The underside of a palm-sized steering servo must be closed against dust, and must also keep the motor and the circuit board in place. Sizes in mm; x from the middle, z upward from the base plane.
- Case above: seam at z = 2.2, outline 34.8 x 16.1, walls 0.9, and a column 3.2 across round each screw, down to the seam.
- Four pan-head screws, 1.4 x 20, heads 2.4 x 0.85, on 31.6 x 13. Tips must reach z = 21, and heads may not stand out below.
- Motor: 12 across at x = 8.3, rear face at z = 1.6, with a 4 wide boss down to z = 1.3. It must not drop off its locating pegs, which are 0.7 long.
- Board: a foam pad of 7 x 11 at x = -6.3, free lower face at z = 3.4, to be squeezed by 0.6.
- Lead seal in the end wall at -x: neck 5.1 x 2.45 centred at z = 2.4, to be gripped; inner flange 6.4 wide, down to z = 1.
- The car leaves room down to z = -2.5.
- Yearly need: 100,000.

One moulding in PA6-GF30 does the closing and the holding, with no clips or extra screws. The floor is 1 mm thick. A lip 0.7 mm high enters the case with 0.05 mm a side, which makes a stepped joint against dust.

A ring 10 mm across rises to z = 1.5 behind the motor. The 0.1 mm gap lets the cover close without pressing on the can, yet is far less than the length of the pegs. A hollow stand of 6 x 10 mm reaches z = 4 and squeezes the foam.

The screw length puts the head seats at z = 1. They are open at the corners, and the heads sit 0.15 mm inside the base plane, under 1.2 mm of plastic. The lower part of the lead's notch is cut smaller than the seal's neck to grip it, with a pocket for the flange behind. A small sunk ring marks the middle of the base.

The model, in CadQuery:

```python
"""Bottom cover."""

import math
import cadquery as cq

LENGTH = 34.5
WIDTH = 15.8
CORNER_R = 1.2
EDGE_CHAMFER = 0.8
LOWER_SEAM, UPPER_SEAM = 2.2, 16.8
DRAFT = 0.55
WALL, RIB, INNER_R = 0.9, 0.8, 0.3
FLOOR_Z = 1
DECK_UNDER = 16.6
LIP_HEIGHT, LIP_PLAY, LEAD_IN = 0.7, 0.05, 0.3
DIMPLE_D, DIMPLE_DEPTH, DIMPLE_PIP_D = 2.7, 0.3, 1
EAR_Z = 20.5
SCREW_PITCH = (31.6, 13)
SCREW_HEAD_D = 2.4
SCREW_SEAT_Z = 1
SCREW_CLEAR_D = 1.6
COLUMN_R = 1.6
OUTPUT_X = -8.2
OUTPUT_CENTRES = 9.4
MOTOR_CENTRES = 7.1
MIDDLE_X = OUTPUT_X + OUTPUT_CENTRES
MOTOR_X = MIDDLE_X + MOTOR_CENTRES
MOTOR_LENGTH = 15
BACKSTOP_R = 5
BACKSTOP_GAP = 0.1
BOARD_Z = 5.4
FOAM_X = -6.3
FOAM_THICK = 2
FOAM_SQUEEZE = 0.6
STAND_SIZE = (6, 10)
LEAD_Z = 2.4
GROMMET_R = 0.7
GROMMET_INNER_WIDTH = 6.4
GROMMET_NOTCH = (4.9, 2.2)  # smaller than the neck: the closed case squeezes its wall by a fifth, onto the lead


def lean(z):
    """How far the draft sets the case's sides in at height z. They swell toward the ears and toward the lower seam."""
    widest = EAR_Z if z >= UPPER_SEAM else LOWER_SEAM
    return (abs(z - widest) - abs(UPPER_SEAM - widest)) * math.tan(math.radians(DRAFT))


def rounded_rect(width, height, radius):
    return cq.Sketch().rect(width, height).vertices().fillet(radius).reset()


def plan(z, inset=0.0, column_r=0.0):
    """The case's outline at height z, set in by inset and notched for the four screw columns."""
    back = lean(z) + inset
    length, width = LENGTH - 2 * back, WIDTH - 2 * back
    if column_r:
        outline = (
            cq.Sketch()
            .rect(length, width)
            .rarray(*SCREW_PITCH, 2, 2)
            .circle(column_r, mode="s")
            .reset()
            .clean()
        )
    else:
        outline = rounded_rect(length, width, CORNER_R - back)
    return cq.Workplane("XY", origin=(0, 0, z)).placeSketch(outline)


END_X = -LENGTH / 2 + lean(LEAD_Z)  # outer face of the wall that the lead passes

tray = (
    plan(FLOOR_Z, WALL + RIB - LIP_PLAY, COLUMN_R + RIB)
    .extrude(LOWER_SEAM + LIP_HEIGHT - FLOOR_Z)
    .edges("|Z or <Z")
    .fillet(INNER_R)
)

cover = plan(0).extrude(LOWER_SEAM, taper=-DRAFT).faces("<Z").chamfer(EDGE_CHAMFER)

# Lip that enters the middle case, and the tray inside it
lip = plan(LOWER_SEAM, WALL + LIP_PLAY, COLUMN_R + LIP_PLAY).extrude(LIP_HEIGHT, taper=5)
cover = cover.union(lip).cut(tray)

# Ring under the motor, which keeps it on its pilot and pegs
ring_height = DECK_UNDER - MOTOR_LENGTH - BACKSTOP_GAP - FLOOR_Z
ring_plane = cq.Workplane("XY", origin=(MOTOR_X, 0, FLOOR_Z))
ring = ring_plane.circle(BACKSTOP_R).extrude(ring_height, taper=5)
ring = ring.cut(ring_plane.circle(BACKSTOP_R - RIB).extrude(ring_height, taper=-5))
cover = cover.union(ring)

# Stand that presses into the board's foam pad
stand_height = BOARD_Z - FOAM_THICK + FOAM_SQUEEZE - FLOOR_Z
stand_plane = cq.Workplane("XY", origin=(FOAM_X, 0, FLOOR_Z))
stand = stand_plane.placeSketch(rounded_rect(*STAND_SIZE, WALL + INNER_R)).extrude(stand_height, taper=1)
stand = stand.cut(
    stand_plane.placeSketch(rounded_rect(*(side - 2 * WALL for side in STAND_SIZE), INNER_R))
    .extrude(stand_height, taper=-1)
)
cover = cover.union(stand)

# Lower part of the grommet's notch, and room for its inner flange
notch = (
    cq.Workplane("YZ", origin=(END_X - LEAD_IN, 0, LEAD_Z))
    .rect(*GROMMET_NOTCH)
    .extrude(2 * WALL)
    .edges("|X")
    .fillet(GROMMET_R)
)
flange_room = cq.Workplane("XY", origin=(END_X + WALL, 0, FLOOR_Z)).box(
    2 * WALL, GROMMET_INNER_WIDTH + 0.2, LOWER_SEAM, centered=(False, True, False)
)
cover = cover.cut(notch).cut(flange_room)

# Open corner seats for the screw heads
seat = SCREW_HEAD_D + 0.3
seats = (
    cq.Workplane("XY")
    .rarray(SCREW_PITCH[0] + seat, SCREW_PITCH[1] + seat, 2, 2)
    .rect(2 * seat, 2 * seat)
    .extrude(SCREW_SEAT_Z)
    .edges("|Z")
    .fillet(seat / 2)
)
screw_holes = cq.Workplane("XY").rarray(*SCREW_PITCH, 2, 2).circle(SCREW_CLEAR_D / 2).extrude(LOWER_SEAM)
cover = cover.cut(seats).cut(screw_holes)

# Sunk ring in the middle of the base, with a pad behind it
pad = cq.Solid.makeCone(DIMPLE_D / 2 + WALL, DIMPLE_D / 2, DIMPLE_DEPTH, pnt=cq.Vector(0, 0, FLOOR_Z))
dimple = cq.Solid.makeCone(DIMPLE_D / 2, DIMPLE_D / 2 - 0.15, DIMPLE_DEPTH)
pip = cq.Solid.makeCone(DIMPLE_PIP_D / 2, DIMPLE_PIP_D / 2 + 0.05, DIMPLE_DEPTH)
cover = (
    cover.union(cq.Workplane(obj=pad))
    .cut(cq.Workplane(obj=dimple))
    .union(cq.Workplane(obj=pip))
)

result = cover
```
